A fork carries the drone's camera between two cheeks. It splits level with its axes; you design the upper half. Datum: where pitch axis (x) and roll axis (y, rearward) cross.

- Camera: a drum of 10.6 mm radius, from x −14.8 to 14.8, its lens forward.
- Pitch motor: 14 mm across, to x 18.6, then an upright plate 17.4 × 8 × 1 mm with screw heads beyond.
- Pivot bearing: 8 mm across, x −16 to −18.5.
- Roll motor: 14 mm across, from y 21.8 rearward; a similar upright plate in front of it.
- Lower half: 1.7 mm screws from below at x ±16.2, y 17.2, joints at z −3, in sockets 4 mm across and 0.8 mm deep.
- Roll stops: lugs on the fixed bracket, y 24 to 28.8, z 8 to 12 when level. At 30° of roll they must meet flanks that lie 8 mm from the roll axis.

The plates are glued in. Fine leads pass from both cheeks to the roll motor's centre. Stop load is 0.7 N. Keep it light; 50,000 yearly.

Light and hollow: ABS, injection moulded, with walls of 1.1 mm. Loads are tiny, so I don't need filled nylon, and ABS bonds well with epoxy.

Each cheek starts at x 15.1, 0.3 mm from the camera, and ends at 22.6. Its outside has the drum's 10.6 mm radius, so camera and fork look like one cylinder. A yoke from y 11.4 to 23 joins the cheeks and leaves 0.8 mm behind the drum; the leads run inside it.

Pockets take the upper ends of both motor plates with a few hundredths of a millimetre to spare, which the epoxy fills. A cradle of three ribs closes over the bearing.

A cradle solid up to the cheek's skin would be about 4 mm thick, and a plain block round the pitch plate's pocket about 3 mm. Beside 1.1 mm walls both would sink and mark the cheeks' outside, so both are cored from below to ribs of 0.5 to 0.8 mm. Those round the pitch plate span x 17.9 to 20.3, and their pocket runs on to the skin, up to 0.8 mm beyond the plate's end. Over the bearing, one rib across the axis is its outer shoulder, and two along the axis, at y ±2.8, hold it at 45° to either side of its top.

Two 3.8 mm posts reach down past the split to z −3, so they also locate the lower half.

Two ribs on the back, 1.5 mm thick and 10 mm high, have their inner flanks 8 mm from the roll axis and reach to y 26. They overlap the lugs by 2 mm.

The model, in build123d:

```python
"""Fork upper."""

import math
from functools import cache
from build123d import *

DRAFT = 1.2
PIN_DRAFT = 0.7
INSIDE_R = 0.6
PILOT_D = 1.3
PILOT_DEPTH = 5.3
POST_D = 3.8
DRUM_R = 10.6
GIMBAL_WALL = 1.1
CAMERA_X, FORK_X, FORK_ARM_X, FORK_BACK = 14.8, (15.1, 22.6), 22, (11.4, 23)
GIMBAL_MOTOR_D = 14
GIMBAL_MOTOR_L = 7
GIMBAL_HOLES = 9
PLATE, PLATE_T, PITCH_MOTOR_X, ROLL_MOTOR_Y = (17.4, 8), 1, 11.6, 21.8
PIVOT_BEARING = (8, 2.5)
BEARING_X = 16
SEAT_RIB = 0.7  # round the pitch plate's end and over the bearing: thin, so that the cheeks' skin does not sink
FORK_SCREW = (16.2, 17.2)
FORK_JOINT = -3
ROLL_RIB = (8, 10, 3)
CUT = Mode.SUBTRACT


def tan(degrees):
    return math.tan(math.radians(degrees))


def both(half):
    """The whole of a plan that is given for x >= 0."""
    return [*half, *[(-x, y) for x, y in reversed(half) if x]]


def pairs(*places):
    return [(side * x, *rest) for x, *rest in places for side in (1, -1)]


def box_plan(x0, x1, y0, y1):
    return [(x0, y0), (x1, y0), (x1, y1), (x0, y1)]


def inset(points, by):
    """A polygon with each side moved inward."""
    ring = [Vector(p) for p in points]
    turn = math.copysign(1, sum(a.cross(b).Z for a, b in zip(ring, ring[1:] + ring[:1])))
    normals = [Vector(0, 0, turn).cross(b - a).normalized() for a, b in zip(ring, ring[1:] + ring[:1])]
    return [tuple(p + (m + n) * (by / (1 + m.dot(n))))[:2] for p, m, n in zip(ring, normals[-1:] + normals, normals)]


def outline(points, blend=0):
    """A closed wire through the points, its corners blended over that length, or each over its own."""
    ring = [Vector(p) for p in points]
    if not blend:
        return Wire.make_polygon(ring)
    blends = blend if isinstance(blend, list) else [blend] * len(ring)
    toward = lambda k, m: ring[k] + (ring[m] - ring[k]).normalized() * min(blends[k], 0.4 * (ring[m] - ring[k]).length)
    edges = []
    for k, corner in enumerate(ring):
        after = (k + 1) % len(ring)
        if blends[k]:
            edges += [Edge.make_bezier(toward(k, k - 1), corner, toward(k, after))]
        edges += [Edge.make_line(toward(k, after), toward(after, k))]
    return Wire(edges)


def lofted(sections, blend=0, ruled=True):
    return Solid.make_loft([outline(s, blend) for s in sections], ruled)


def drafted(plan, z0, z1, draft=DRAFT, blend=0, on=Plane.XY):
    """A prism with that plan at z0, which leans in toward z1."""
    ends = ((plan, z0), (inset(plan, abs(z1 - z0) * tan(draft)), z1))
    return lofted([[on.from_local_coords((*p, z)) for p in points] for points, z in ends], blend)


def block(x0, x1, y0, y1, z0, z1, draft=0, blend=0, on=Plane.XY):
    return drafted(box_plan(x0, x1, y0, y1), z0, z1, draft, blend, on)


def peg(x, y, root, tip, d, draft=PIN_DRAFT, on=Plane.XY):
    """A round boss or core pin, d across at its tip."""
    start = Plane(on.from_local_coords((x, y, root)), x_dir=on.x_dir, z_dir=on.z_dir * math.copysign(1, tip - root))
    length = abs(tip - root)
    return Solid.make_cone(d / 2 + length * tan(draft), d / 2, length, start) if draft else Solid.make_cylinder(d / 2, length, start)


def hole(x, y, z0, z1, d, on=Plane.XY):
    return peg(x, y, z0, z1, d, 0, on)


def turned(profile, on=Plane.XY):
    """The solid of revolution of a profile (r, z)."""
    face = Face(outline([on.from_local_coords((r, 0, z)) for r, z in profile]))
    return Solid.revolve(face, 360, Axis(on.origin, on.z_dir))


def creases(solid, least=15):
    """The edges at which a solid's faces meet at more than that angle."""
    normals = {}
    for face in solid.faces():
        for edge in face.edges():
            normals.setdefault(edge, []).append(face.normal_at(edge @ 0.5))
    return ShapeList(edge for edge, sides in normals.items() if sides[0].get_angle(sides[-1]) > least)


def rounded(room):
    """A room with its edges rounded, so that the walls about it meet in a radius."""
    return room.fillet(INSIDE_R, creases(room))


def pilot(x, y, mouth, way=1, depth=PILOT_DEPTH, on=Plane.XY):
    return peg(x, y, mouth, mouth + way * depth, PILOT_D, on=on)


FACING_LEFT = Plane.YZ  # sketches read (y, z), and their height is x


def parted(x0, x1, z0, z1, reach, on, draft=PIN_DRAFT):
    """A box that two half shells share: it has these sizes at y = +-reach, and is wider by the draft where they part."""
    plan = box_plan(x0, x1, z0, z1)
    return lofted([[on.from_local_coords((x, y, z)) for x, z in inset(plan, (abs(y) - reach) * tan(draft))] for y in (-reach, 0, reach)])


def plate_pocket(on, outside):
    """The room for a motor that ends on z = 0, for its plate above that, and for the plate's screw heads; the plate stands along y."""
    length, width = PLATE
    return [hole(0, 0, -outside, 1, GIMBAL_MOTOR_D + 0.6, on) & parted(-9, 9, -9, 0.02, 8, on), parted(-width / 2 - 0.03, width / 2 + 0.03, -0.01, PLATE_T + 0.01, length / 2 + 0.05, on),
            parted(-2.4, 2.4, PLATE_T / 2, PLATE_T + 1.4, GIMBAL_HOLES / 2 + 2, on)]


PITCH_STATOR_END = Plane((PITCH_MOTOR_X + GIMBAL_MOTOR_L, 0, 0), x_dir=(0, 1, 0), z_dir=(1, 0, 0))
ROLL_ROTOR_END = Plane((0, ROLL_MOTOR_Y, 0), x_dir=(1, 0, 0), z_dir=(0, -1, 0))


def fork_seats():
    """Where the fork's halves close round both motors and the bearing."""
    d, thick = PIVOT_BEARING
    return [*plate_pocket(PITCH_STATOR_END, PITCH_MOTOR_X + GIMBAL_MOTOR_L - FORK_X[0] + 1), *plate_pocket(ROLL_ROTOR_END, 3),
            hole(0, 0, -BEARING_X, -BEARING_X - thick, d, FACING_LEFT), hole(0, 0, -CAMERA_X, -BEARING_X - thick - 1.2, d - 1.1, FACING_LEFT)]


def fork_yoke(wall=0):
    """The U between the two round cheeks."""
    inner, (near, back) = FORK_X[0], FORK_BACK
    half = [(0, near + wall), (inner + wall, near + wall), (inner + wall, 0), (FORK_ARM_X - wall, 0), (FORK_ARM_X - wall, back - wall - 1.2), (FORK_ARM_X - wall - 1.2, back - wall), (0, back - wall)]
    plan, high = both(half[1:-1]), DRUM_R - wall - 0.05
    return lofted([[(*p, z) for p in inset(plan, abs(z) * tan(DRAFT))] for z in (-high, 0, high)])


def cheek_room(side):
    """Inside a round cheek."""
    inner, outer = FORK_X
    x0, x1 = sorted((side * (inner + GIMBAL_WALL - 0.25), side * (outer - GIMBAL_WALL + 0.25)))
    half = rounded(hole(0, 0, x0 - 1, x1 + 1, 2 * (DRUM_R - GIMBAL_WALL), FACING_LEFT) & block(x0, x1, -20, 20, -12, 12, DRAFT)).split(Plane.XY)
    return [half, half.mirror(Plane.XY)]


@cache
def fork_body(wall=0):
    inner, outer = FORK_X
    with BuildPart() as body:
        add(fork_yoke(wall))
        for side in (1, -1):
            r, edge = DRUM_R - wall, 0.5 * (not wall) + 0.2
            cheek = turned([(0, side * (inner - 1)), (r, side * (inner - 1)), (r, side * (outer - wall - edge)), (r - 2 * edge, side * (outer - wall + edge)), (0, side * (outer - wall + edge))], FACING_LEFT)
            add(cheek & parted(-20, 20, *sorted((side * (inner + wall + 0.25), side * (outer - wall - 0.25))), 12, FACING_LEFT, DRAFT))
    return body.part


@cache
def fork_shell():
    with BuildPart() as fork:
        add(fork_body())
        for room in [rounded(fork_yoke(GIMBAL_WALL)), *cheek_room(1), *cheek_room(-1)]:
            add(room, mode=CUT)
        plate_x, plate_y, bearing_end = PITCH_MOTOR_X + GIMBAL_MOTOR_L, PLATE[1] / 2, -BEARING_X - PIVOT_BEARING[1]
        for way in (1, -1):  # pockets for the ends of the two motor plates, and the bearing's cradle
            slot = block(plate_x, plate_x + PLATE_T, -plate_y, plate_y, way * 5, way * 12, PIN_DRAFT)  # the pitch plate's pocket runs on to the skin
            add((block(plate_x - SEAT_RIB, plate_x + PLATE_T + SEAT_RIB, -plate_y - SEAT_RIB, plate_y + SEAT_RIB, way * 11, way * 5.4, PIN_DRAFT) - slot) & fork_body(GIMBAL_WALL / 2))
            add(block(-5.4, 5.4, ROLL_MOTOR_Y - PLATE_T - 1, FORK_BACK[1] - 0.6, way * 9.6, way * 6, PIN_DRAFT))
            add(block(bearing_end - SEAT_RIB, bearing_end + 0.15, -5, 5, way * 11, 0, PIN_DRAFT) & fork_body(GIMBAL_WALL / 2))  # the bearing's outer shoulder
            for y in (2.8, -2.8):  # these hold the bearing at 45 degrees
                add(block(bearing_end - 0.2, -FORK_X[0] - 0.8, y - SEAT_RIB / 2, y + SEAT_RIB / 2, way * 11, 0, PIN_DRAFT) & fork_body(GIMBAL_WALL / 2))
        add(fork_seats(), mode=CUT)
    return fork.part


with BuildPart() as upper:
    add(fork_shell())
    add(block(-30, 30, -30, 30, -30, 0), mode=CUT)
    for x, y in pairs(FORK_SCREW):
        add(peg(x, y, DRUM_R - 0.6, FORK_JOINT, POST_D))
        add(pilot(x, y, FORK_JOINT), mode=CUT)
    x, high, reach = ROLL_RIB
    for side in (1, -1):  # the roll stops
        add(block(*sorted((side * x, side * (x + 1.5))), FORK_BACK[1] - 0.8, FORK_BACK[1] + reach, 0, high, PIN_DRAFT))

result = upper.part
```
